The gear motor of a moving table rides on the table's drive shaft and needs a bracket that keeps it from turning with the shaft.

Datum: the shaft's axis; y runs outward along the table, z up. The reducer has a 70 mm centring boss and four M8 threads at y ±30, z ±30 mm. The bracket lies flat against the side of a steel beam. The reducer's face looks toward that side, parallel to it and 10 mm further out. The beam ends at y = -53 and spans z = -55 to 25, and its wall can be tapped M6. A leg's plate begins at y = -263, just below the beam. The deck passes over at z = 88. Its rail blocks run on top of the beam, 8 mm in from the beam's side and up to z = 63, and come as far as y = -83; the pads between them and the deck are flush with that side.

The peak torque is 76 N m, and the unit weighs 6.4 kg. The shaft's true position varies by up to 1 mm after welding. 240 a year; people can reach it.

Beam and reducer face are parallel and 10 mm apart, so a flat plate fills the gap and does the job without a bend. I laser-cut it from 10 mm S235, 310 mm long and 104 mm high. It ends at y = -248, 15 mm short of the leg's plate, and its top stays 36 mm below the deck.

A plain rectangle of that size, though, stands 27 mm above the beam's top, and the rail blocks pass 8 mm from it, where a finger needs 25 mm. A finger on the rail can be sheared between a block and the plate's end. So the top edge is cut down to z = 25, level with the beam, from y = -248 to -50, but for an 8 mm radius in the inner corner, which starts to rise at y = -58. The blocks stop 33 mm short of the part that still stands higher, and 25 mm short of the radius.

Four M6 screws hold it to the beam at y = -230 and -110, z = -35 and 5, centred on the beam's height. They sit 63 mm from their common middle, so 76 N m puts about 76 / (4 x 0.063) = 300 N on each.

Their holes are 8 mm. With washers, the plate can shift 1 mm each way and settle where the shaft wants it before the screws are tightened, so the bearings aren't forced. The reducer's boss sits in a 70.3 mm hole, with 9 mm holes for its screws.

The edges are chamfered 0.4 mm on both faces for people's hands.

CAD program (build123d, mm):

```python
"""Reducer bracket.

The origin is on the shaft's axis. x here is the brief's y, y is the brief's z, and z runs from the reducer's face to the beam.
"""

from collections import namedtuple
from build123d import *

Z = Vector(0, 0, 1)
MID = Align.CENTER
MIN = Align.MIN
MAX = Align.MAX
DOWN = (MID, MID, MAX)
CUT = Mode.SUBTRACT
PITCH = {3: 0.5, 4: 0.7, 5: 0.8, 6: 1, 8: 1.25, 10: 1.5, 12: 1.75, 14: 2, 16: 2}
CLEAR = {3: 3.4, 4: 4.5, 5: 5.5, 6: 6.6, 8: 9, 10: 11, 12: 13.5, 14: 15.5, 16: 17.5}
EDGE_BREAK = 0.4
SET_HOLE = 8
Holes = namedtuple("Holes", "kind d depth points out through pitch head sink", defaults=(Z, True, None, None, None))


def grid(xs, ys, zs):
    return tuple((x, y, z) for x in xs for y in ys for z in zs)


def pair(half, middle=0):
    return (middle - half, middle + half)


def pitch_of(holes):
    return holes.pitch or PITCH[holes.d]


def pilot_of(holes):
    """Diameter and depth of the drill that goes ahead of a tap or reamer."""
    if holes.kind == "tap":
        return round(holes.d - pitch_of(holes) + 0.01, 1), holes.depth + 3 * pitch_of(holes)
    return round(holes.d - 0.2, 1), holes.depth + 1


PORTAL_H = 2120
PORTAL_Z = 170
FACE_T = 6
COLUMN_Z = PORTAL_Z + PORTAL_H / 2
PULLEY_Z = (384, 2092)
HATCH_Z = 854
HATCH_Y, HATCH_SCREWS = 85, grid(pair(65), pair(110), [0])
PILLOW_H = 42.9
SHAFT_Y = FACE_T + PILLOW_H
REDUCER_PILOT = 70
REDUCER_SCREWS, REDUCER_PLATE_T = grid(pair(30), pair(30), [0]), 10
BRACKET_SCREWS, BRACKET_Y = grid((-230, -110), pair(20, -15), [0]), (-248, 62)
BRACKET_STEP = (-50, 25)  # up to here, but for the corner's radius, the top is level with the beam's, so that no finger is sheared between it and a rail block


def facing(point, out):
    """A place whose z axis points out of a face."""
    return Plane(origin=point, z_dir=out).location


def on_top(points, z, x=0, y=0):
    return [(p[0] + x, p[1] + y, z) for p in points]


def drill(*sets):
    """Cuts sets of holes into the part that is being built."""
    for holes in sets:
        with Locations(*[facing(point, holes.out) for point in holes.points]):
            Cylinder(holes.d / 2, holes.depth, align=DOWN, mode=CUT)
            if holes.kind in ("tap", "ream") and not holes.through:
                d, depth = pilot_of(holes)
                Cylinder(d / 2, depth, align=DOWN, mode=CUT)
            if holes.head:
                Cylinder(holes.head[0] / 2, holes.head[1], align=DOWN, mode=CUT)
            if holes.sink:
                Cone(holes.d / 2, holes.sink / 2, (holes.sink - holes.d) / 2, align=DOWN, mode=CUT)


PILOT_AT = (SHAFT_Y - HATCH_Y, PULLEY_Z[0] - COLUMN_Z + HATCH_Z)
REDUCER_PLATE_HOLES, BRACKET_HOLES = (
    (Holes("drill", SET_HOLE, REDUCER_PLATE_T, on_top(screws, REDUCER_PLATE_T)), Holes("drill", CLEAR[8], REDUCER_PLATE_T, on_top(REDUCER_SCREWS, REDUCER_PLATE_T, *pilot)))
    for screws, pilot in ((HATCH_SCREWS, PILOT_AT), (BRACKET_SCREWS, (0, 0))))

with BuildPart() as bracket:
    with BuildSketch() as outline:
        with Locations((sum(BRACKET_Y) / 2, 0)):
            Rectangle(BRACKET_Y[1] - BRACKET_Y[0], 104)
        with Locations((BRACKET_Y[0], BRACKET_STEP[1])):
            Rectangle(BRACKET_STEP[0] - BRACKET_Y[0], 104, align=(MIN, MIN), mode=CUT)
        fillet(outline.vertices(), 8)
        Circle((REDUCER_PILOT + 0.3) / 2, mode=CUT)
    extrude(amount=REDUCER_PLATE_T)
    chamfer(bracket.edges().filter_by(Plane.XY), EDGE_BREAK)
    drill(*BRACKET_HOLES)

result = bracket.part
```
